Each wheel drive of a small robot car needs a mount that joins its gearbox to a 3 mm plastic deck. One part must serve all four corners. Datum: deck top, under the foot's centre; y outboard, x along the car.

- Deck: 3.2 mm holes at (±8, ±8) for M3 screws from below, and more at (±8, 0).
- Gearbox: outboard face at y = 13.1, underside 3.4 mm above the deck. Its two M3 screws come from inboard at z = 5.95 and 23.45, and its 4.2 mm nub, 1.7 mm high, is at z = 14.7. Screws and nub lie at x = -3.3 and 5.75, or mirrored.
- Wheel: hub radius 4.5 mm on an axis at x = ±17; tyre face at y = 18.5.
- An upper deck 28 mm up should find a prop when it sags.
- Wheel load: 4 N upward at y = 31, with 3 N sideways at the floor, 17.3 mm below the deck.

Indoors; 120,000 a year.

At this number a progressive die pays, and 2 mm DC01 bends easily to a 1 mm inside radius. The upright's two lower threads begin only 1.45 mm above the bend, which would draw their holes oval, so the die pierces these from the side after bending, and they are tapped last. Zinc plating protects it.

The foot lies under the gearbox and the upright stands against its outboard face. Only 1.4 mm remains between foot and gearbox, too little for nuts, so the foot has four M3 threads. The upright is tapped too, since its screws arrive from inboard. Two millimetres gives four turns of thread.

The screw holes and the 4.4 mm nub holes are repeated to both sides, so one bracket fits every corner. Two half-sheared dowels, 3 mm across and 1 mm high, place the foot in the deck's spare holes without extra parts.

The width of 24 mm stops 5 mm short of the wheel axis and lets the hub pass. Bending is worst at the foot's outboard threads, which leave 18 mm of width: 4 x 23 + 3 x 18.3 = 147 N mm, or 147 / 12 = 12 MPa, far below yield. The upright ends at 27.4 mm, so the upper deck touches it after sagging 0.6 mm.

CAD program (FreeCAD, mm):

```python
"""L bracket. Origin under the middle of the foot's four threads; +Y points outboard."""

import math
import FreeCAD as App
import Part
from FreeCAD import Vector

WHEELBASE = 111
AXLE_OVER_DECK = 14.7
M3 = 3
M3_CLEAR = 3.2  # ISO 273 fine; every small hole of the decks passes an M3 screw or stand-off
FOOT_X, FOOT_Y, FOOT_PITCH = 38.5, 27.5, 16
MODULE = 0.5
SECOND_PINION, OUTPUT_WHEEL = (13, 0.25, 0.95, 1.25), (32, -0.25, 1, 1.25)
PIN_X = MODULE * (SECOND_PINION[0] + OUTPUT_WHEEL[0]) / 2
BOX_FACE_Y = 40.6  # the outboard face, from the car's centre line
MOUNT_X = 20.3
MOUNT_PITCH = 17.5
NUB_D = 4.2
BRACKET_T, BRACKET_BEND_R, BRACKET_CORNER_R = 2, 1, 2
BRACKET_W, BRACKET_H, BRACKET_TOE_Y = 24, 27.4, 14.5  # a loaded upper deck comes to rest on the top edge
DOWEL_D, DOWEL_H = M3_CLEAR - 0.2, 1  # two half-sheared dowels locate the foot in the deck's holes
MOUNT_OFFSET = WHEELBASE / 2 - MOUNT_X - FOOT_X  # holes to both sides, so one bracket fits every corner
NUB_OFFSET = WHEELBASE / 2 - PIN_X - FOOT_X
NUB_HOLE_D, PILOT_D = NUB_D + 0.2, 3


def foot_screws(x=0, y=0):
    return [(x + i * FOOT_PITCH / 2, y + j * FOOT_PITCH / 2) for i in (-1, 1) for j in (-1, 1)]


def foot_dowels():
    return [(s * FOOT_PITCH / 2, 0) for s in (-1, 1)]


def bracket_holes():
    """The upright's threads for the motor screws and its holes for the gearbox's nub, as (x, z)."""
    screws = [(s * MOUNT_OFFSET, AXLE_OVER_DECK + k * MOUNT_PITCH / 2) for k in (-1, 1) for s in (-1, 1)]
    return screws, [(s * NUB_OFFSET, AXLE_OVER_DECK) for s in (-1, 1)]


toe, inner = BRACKET_TOE_Y - FOOT_Y, BOX_FACE_Y - FOOT_Y
outer = inner + BRACKET_T
screws, nubs = bracket_holes()

# both bend radii share one centre
bend_y, bend_z = inner - BRACKET_BEND_R, BRACKET_T + BRACKET_BEND_R


def point(y, z):
    return Vector(-BRACKET_W / 2, y, z)


def bend(r):
    d = r * math.sqrt(0.5)
    return Part.Arc(point(bend_y, bend_z - r), point(bend_y + d, bend_z - d), point(bend_y + r, bend_z))


section = [
    Part.LineSegment(point(toe, 0), point(bend_y, 0)),
    bend(BRACKET_BEND_R + BRACKET_T),
    Part.LineSegment(point(outer, bend_z), point(outer, BRACKET_H)),
    Part.LineSegment(point(outer, BRACKET_H), point(inner, BRACKET_H)),
    Part.LineSegment(point(inner, BRACKET_H), point(inner, bend_z)),
    bend(BRACKET_BEND_R),
    Part.LineSegment(point(bend_y, BRACKET_T), point(toe, BRACKET_T)),
    Part.LineSegment(point(toe, BRACKET_T), point(toe, 0)),
]
profile = Part.Wire([s.toShape() for s in section])
bracket = Part.Face(profile).extrude(Vector(BRACKET_W, 0, 0))

# the corners of the toe and of the top edge: the side edges that are as long as the sheet is thick
corners = [
    e for e in bracket.Edges
    if abs(abs(e.CenterOfMass.x) - BRACKET_W / 2) < 0.01 and abs(e.Length - BRACKET_T) < 0.01
]
bracket = bracket.makeFillet(BRACKET_CORNER_R, corners)

dowels = [Part.makeCylinder(DOWEL_D / 2, DOWEL_H, Vector(x, y, -DOWEL_H)) for x, y in foot_dowels()]
bracket = bracket.multiFuse(dowels).removeSplitter()

holes = [Part.makeCylinder(DOWEL_D / 2, DOWEL_H, Vector(x, y, BRACKET_T - DOWEL_H)) for x, y in foot_dowels()]
holes += [Part.makeCylinder(M3 / 2, BRACKET_T, Vector(x, y, 0)) for x, y in foot_screws()]
holes.append(Part.makeCylinder(PILOT_D / 2, BRACKET_T))
for places, diameter in ((screws, M3), (nubs, NUB_HOLE_D)):
    for x, z in places:
        holes.append(Part.makeCylinder(diameter / 2, BRACKET_T + BRACKET_BEND_R, Vector(x, outer, z), Vector(0, -1, 0)))

result = bracket.cut(holes).removeSplitter()
Part.show(result)
```
